- Clamps a small gearmotor under a robot car's board, on either side of the car. Pupils fit it without a wrench.
- Datum: the board's underside, at the car's centre line on the axle; x outboard, y along the car, mm.
- Board: 1.6 thick, edge at x = 29, 3.1 holes at (21.3, ±13.25).
- Motor: 12 wide and 10 high, with either flat against the board. The can runs from x = 11.2 to 25. The gearbox's 0.8 rear plate, 12 x 10, lies at x = 25 to 25.8, with open gears beyond. Its middle plate, of the same size, lies at x = 28 to 28.8.
- Neighbours: tyre from x = 30; motor socket from y = 17.5; floor 26.5 below.
- The wheel, at x = 39, pushes up with 10.5 N, and in or out with 60 N.
- The can may reach 65 to 85 °C if a wheel jams.
- Yearly need: 20,000.

With no wrench allowed, two nylon push rivets go through the ears into the board. The grip is 2.6 of ear, 0.2 of gap and 1.6 of board: 4.4 mm. The gap matters: the ears never touch the board, so the rivets' whole draw presses the motor against it. A 60 N pull on the wheel acts 5 mm below the board and levers about the outer edge of the gearbox's middle plate, 7.5 mm from the rivets. That takes 40 N, against an estimated 60 N from two rivets.

The rest is an open channel with a 1.5 mm floor. Two cradle ribs pinch the can by 0.05 mm from both sides and from below. A 0.9 mm slot with a funnel takes the gearbox's rear plate. A narrow rim holds that plate by its edges, clear of the gears.

The shape opens towards the board, so it moulds in ABS without slides, and one moulding fits both sides. ABS softens near 80 °C, so a long jam remains a risk.

CAD program (CadQuery, mm):

```python
"""Motor saddle. The rivets draw the ears towards the board, and the saddle then presses on the motor like a leaf spring."""

from math import acos, cos, radians, sin, sqrt, tan
import cadquery as cq

BOSS_LEAD_IN = 0.3
LEAD_IN = 0.4
DRAFT, ROOT_R = 1, 0.6  # of moulded walls
MOTOR_X = 34
MOTOR_W = 12
MOTOR_H = 10
GEARBOX_L = 9
PLATE_T = 0.8
RIVET_X, RIVET_Y, RIVET_HOLE = 21.3, 13.25, 3.1
SADDLE_X, SADDLE_W, SADDLE_WALL, SADDLE_R, SADDLE_PLAY = (12, 27.8), 16.6, 1.5, 2, 0.1
EAR_T, EAR_R, EAR_ROOT_X, EAR_FILLET = 2.6, 3.7, (15.2, 27.4), 1.2
EAR_GAP = 0.2  # the ears stand off the board, so that the rivets' whole draw presses the motor to it
CRADLE_T, CRADLE_GRIP = 1.1, 0.05  # two ribs pinch the can from both sides and from below
RIM, RIM_CORNER, RIB_TOP, PLATE_PLAY, PLATE_LEAD_IN = 0.3, 0.4, -1.2, 0.05, (0.6, 2)  # the rim stops the gearbox's plate by its edges
SEAT_H = MOTOR_H - EAR_GAP
CHANNEL_H = SEAT_H + SADDLE_PLAY
SLOPE = tan(radians(DRAFT))
SIDES = (1, -1)  # towards +y and -y, either side of the motor


def saddle_block():
    """The saddle's outside, hanging from the ears' upper face; x is measured from the rivets."""
    x0, x1 = (x - RIVET_X for x in SADDLE_X)
    height = CHANNEL_H + SADDLE_WALL
    inset = 2 * height * SLOPE
    block = (
        cq.Workplane("XY", origin=((x0 + x1) / 2, 0, 0))
        .rect(x1 - x0, SADDLE_W)
        .workplane(offset=-height)
        .rect(x1 - x0 - inset, SADDLE_W - inset)
        .loft(ruled=True)
        .faces("<Z").edges("|X").fillet(SADDLE_R)
    )
    # ears
    root_x0, root_x1 = (x - RIVET_X for x in EAR_ROOT_X)
    root_y = (SADDLE_W - SADDLE_WALL) / 2
    tip_x, tip_y = EAR_R * cos(radians(10)), RIVET_Y + EAR_R * sin(radians(10))
    ears = (
        cq.Workplane("XY")
        .moveTo(root_x0, root_y)
        .lineTo(root_x1, root_y)
        .lineTo(tip_x, tip_y)
        .threePointArc((0, RIVET_Y + EAR_R), (-tip_x, tip_y))
        .close()
        .extrude(-EAR_T)
        .mirror("XZ", union=True)
    )
    return (
        block.union(ears)
        .edges()
        .filter(lambda e: abs(e.Center().z + EAR_T) < ROOT_R and abs(e.Center().y) < SADDLE_W / 2)
        .fillet(EAR_FILLET)
    )


x0, x1 = (x - RIVET_X for x in SADDLE_X)
half, axis = MOTOR_W / 2 + SADDLE_PLAY, MOTOR_H / 2 - SEAT_H
wall = half + SADDLE_WALL / 4
plate = MOTOR_X - GEARBOX_L + PLATE_T / 2 - RIVET_X
slot = PLATE_T / 2 + PLATE_PLAY

# channel for the N20 gearmotor
mouth = half + CHANNEL_H * SLOPE
side = [(half, -CHANNEL_H), (mouth, -LEAD_IN), (mouth + LEAD_IN, 0)]
channel = (
    cq.Workplane("YZ", origin=(x0, 0, 0))
    .polyline(side + [(-y, z) for y, z in reversed(side)])
    .close()
    .extrude(x1 - x0)
    .edges("|X").edges("<Z").fillet(ROOT_R)
)
saddle = saddle_block().cut(channel)

# cradles; the outer one stops the plate
seat_r = MOTOR_W / 2 - CRADLE_GRIP
seat_y = sqrt(seat_r ** 2 - (MOTOR_H / 2 - CRADLE_GRIP) ** 2)
seat_z = CRADLE_GRIP - SEAT_H
mid_angle = acos(seat_y / seat_r) / 2
mid_y, mid_z = seat_r * cos(mid_angle), axis - seat_r * sin(mid_angle)
for start, end in ((x0 + CRADLE_T, x0 + 2 * CRADLE_T), (plate - slot - CRADLE_T, plate)):
    cradle = (
        cq.Workplane("YZ", origin=(start, 0, 0))
        .moveTo(-seat_y, seat_z)
        .lineTo(seat_y, seat_z)
        .threePointArc((mid_y, mid_z), (seat_r, axis))
        .lineTo(wall, RIB_TOP)
        .lineTo(wall, -CHANNEL_H - SADDLE_PLAY)
        .lineTo(-wall, -CHANNEL_H - SADDLE_PLAY)
        .lineTo(-wall, RIB_TOP)
        .lineTo(-seat_r, axis)
        .threePointArc((-mid_y, mid_z), (-seat_y, seat_z))
        .close()
        .extrude(end - start)
    )
    saddle = saddle.union(cradle)

# the rim clears gears and posts, whichever flat of the motor is up
inner = MOTOR_W / 2 - RIM
rim = (
    cq.Workplane("YZ", origin=(plate, 0, 0))
    .polyline([
        (inner - RIM_CORNER - SADDLE_PLAY, -CHANNEL_H),
        (wall, -CHANNEL_H),
        (wall, RIB_TOP),
        (inner + MOTOR_H * SLOPE / 2, RIB_TOP - PLATE_LEAD_IN[0]),
        (inner, RIM_CORNER - SEAT_H),
    ])
    .close()
    .extrude(x1 - (CHANNEL_H + SADDLE_WALL) * SLOPE - plate)
    .mirror("XZ", union=True)
)
saddle = saddle.union(rim)

# slot for the plate, with a funnel
flare, rise = PLATE_LEAD_IN
side = [(slot, -CHANNEL_H), (slot + MOTOR_H * SLOPE / 2, RIB_TOP - rise), (slot + flare, RIB_TOP)]
plate_slot = (
    cq.Workplane("XZ")
    .polyline([(plate + x, z) for x, z in side] + [(plate - x, z) for x, z in reversed(side)])
    .close()
    .extrude(wall, both=True)
    .intersect(channel)
)
saddle = saddle.cut(plate_slot)

result = (
    saddle.copyWorkplane(cq.Workplane("YX", origin=(0, 0, -EAR_T)))
    .pushPoints([(s * RIVET_Y, 0) for s in SIDES])
    .cskHole(RIVET_HOLE, RIVET_HOLE + 2 * BOSS_LEAD_IN, 90, depth=EAR_T)
)
```
